A drone's 48 V motor controller sits on top of its 50 mm arm tube, and this housing encloses the circuit from below. From the tube's axis and the housing's middle: a 137 × 89 mm heat sink closes the top, its underside 44.2 mm up, on a 1.5 mm gasket to be squeezed to 1.2; M4 screws at ±62 and ±38 mm run from straps under the tube, at 14 mm below the axis, up into it; the 128 × 78 mm board hangs from the sink with its lower face 40.6 mm up, its corners cut back 7.5 mm and its capacitors reaching down beside the tube; a 25 mm rubber sleeve brings the supply up through the tube's top at -40 mm, and three 7 mm motor leads leave at the +68 mm end, 10 mm apart and 36 mm up. Currents reach 168 A, outdoors in spray; 20,000 a year.

High current calls for a flame-retardant housing, and the shape for moulding, so it is injection moulded in glass-filled nylon of grade V0, with 2.5 mm walls.

The floor arches over the tube and the sides hang down to 14 mm below its axis. That gives the capacitors deep pockets on both sides and seats the housing on the tube's upper half, where the straps clamp it.

Four columns carry the long screws, so tightening squeezes the columns and not the walls. Each ends in a pad 1.2 mm high. The heat sink lands on these pads, which fixes the gasket's squeeze however hard the screws are turned. The screw holes are cored from both ends and taper toward the middle.

A 25.1 mm hole in the arch takes the supply sleeve. The motor leads leave through a notch open at the rim, 32 mm wide at its foot and 12.5 mm deep, so that a rubber seal can drop in with the leads in place.

The model, in CadQuery:

```python
"""Controller tray."""

import math
import cadquery as cq


def sin(a):
    return math.sin(math.radians(a))


def cos(a):
    return math.cos(math.radians(a))


def tan(a):
    return math.tan(math.radians(a))


def corners(x, y):
    return [(x, y), (-x, y), (-x, -y), (x, -y)]


SIDES = (-1, 1)
DRAFT = 1
SQUEEZED = 1.2
ARM_D = 50
ESC_L = 136
ESC_W = 88
ESC_LOW = -14
ESC_HIGH = 43
ESC_WALL = 2.5
ESC_SCREWS = corners(62, 38)
ESC_RIBS = (-44, -30, 30, 44)
ESC_CABLE_X = -40
ESC_CABLE_D = 25


def oblong(length, width, r):
    return cq.Sketch().rect(length, width).vertices().fillet(r)


def belt(r, drop):
    """A channel along x for a round arm of radius r, 1 wider in radius at drop below its axis."""
    lean = math.degrees(math.asin(1 / drop))
    x, y = r * cos(lean), r * sin(lean)
    low_x, low_y = (r + 1) * cos(lean), (r + 1) * sin(lean) - drop
    return (
        cq.Workplane("YZ")
        .moveTo(x, y)
        .threePointArc((0, r), (-x, y))
        .lineTo(-low_x, low_y)
        .lineTo(low_x, low_y)
        .close()
        .extrude(ESC_L, both=True)
    )


def posts(feet, z, way, d, high, draft=DRAFT):
    """Drafted bosses or cores, d across at their feet; way is 1 for up, -1 for down."""
    cone = cq.Solid.makeCone(
        d / 2, d / 2 - high * tan(draft), high, cq.Vector(0, 0, z), cq.Vector(0, 0, way)
    )
    return cq.Workplane("XY").pushPoints(feet).eachpoint(lambda loc: cone.moved(loc), True)


def comb_room(plane, size, wall):
    """The room for a comb in a wall's rim; on the plane, y points up from the rim."""
    half, deep = size
    top = half + (deep + 0.3) * tan(5)
    notch = (
        cq.Sketch()
        .polygon([(top, 0.3), (-top, 0.3), (-half, -deep), (half, -deep), (top, 0.3)])
        .vertices("<Y")
        .fillet(2)
    )
    return cq.Workplane(plane).workplane(offset=0.5).placeSketch(notch).extrude(-wall - 1)


def esc_body(wall=0.0):
    flare = 2 * (ESC_HIGH - ESC_LOW) * tan(0.6)
    deep = ESC_HIGH - ESC_LOW - wall
    inset = deep * tan(0.6)
    length, width, r = ESC_L + flare - 2 * wall, ESC_W + flare - 2 * wall, 6.6 - wall
    rim = oblong(length, width, r)
    floor = oblong(length - 2 * inset, width - 2 * inset, r - inset)
    return (
        cq.Workplane("XY", origin=(0, 0, ESC_LOW + wall))
        .placeSketch(floor, rim.moved(cq.Location(cq.Vector(0, 0, deep))))
        .loft(ruled=True)
        .cut(belt(ARM_D / 2 + wall, 30))
    )


PHASE_COMB = cq.Plane(
    origin=(ESC_L / 2 + (ESC_HIGH - ESC_LOW) * tan(0.6), 0, ESC_HIGH),
    xDir=(0, 1, 0),
    normal=(cos(0.6), 0, -sin(0.6)),
)
PHASE_NOTCH = (16, 12.5)

high = ESC_HIGH - ESC_LOW

rib_high = high - 6
rib_inset = 2 * rib_high * tan(0.6)
rib = (
    cq.Workplane("XY", origin=(0, 0, ESC_HIGH - rib_high))
    .rect(2.4 - rib_inset, 4.5 - rib_inset)
    .workplane(offset=rib_high)
    .rect(2.4, 4.5)
    .loft(ruled=True)
    .val()
)
ribs = (
    cq.Workplane("XY")
    .pushPoints([(x, s * (ESC_W + 1) / 2) for x in ESC_RIBS for s in SIDES])
    .eachpoint(lambda loc: rib.moved(loc), True)
)

tray = (
    esc_body()
    .union(ribs)
    .cut(esc_body(ESC_WALL))
    .union(posts(ESC_SCREWS, ESC_LOW, 1, 10.4, high, 0.6))
    .cut(posts(ESC_SCREWS, ESC_LOW, 1, 5.1, high / 2, 0.6))
    .union(posts(ESC_SCREWS, ESC_HIGH, 1, 8.4, SQUEEZED, 5))  # the heat sink comes home on these
    .cut(posts(ESC_SCREWS, ESC_HIGH + SQUEEZED, -1, 5.1 + 2 * SQUEEZED * tan(0.6), high / 2 + SQUEEZED, 0.6))
    .cut(posts([(ESC_CABLE_X, 0)], 30, -1, ESC_CABLE_D + 0.1, 12))
    .cut(comb_room(PHASE_COMB, PHASE_NOTCH, ESC_WALL))
)

result = tray
```
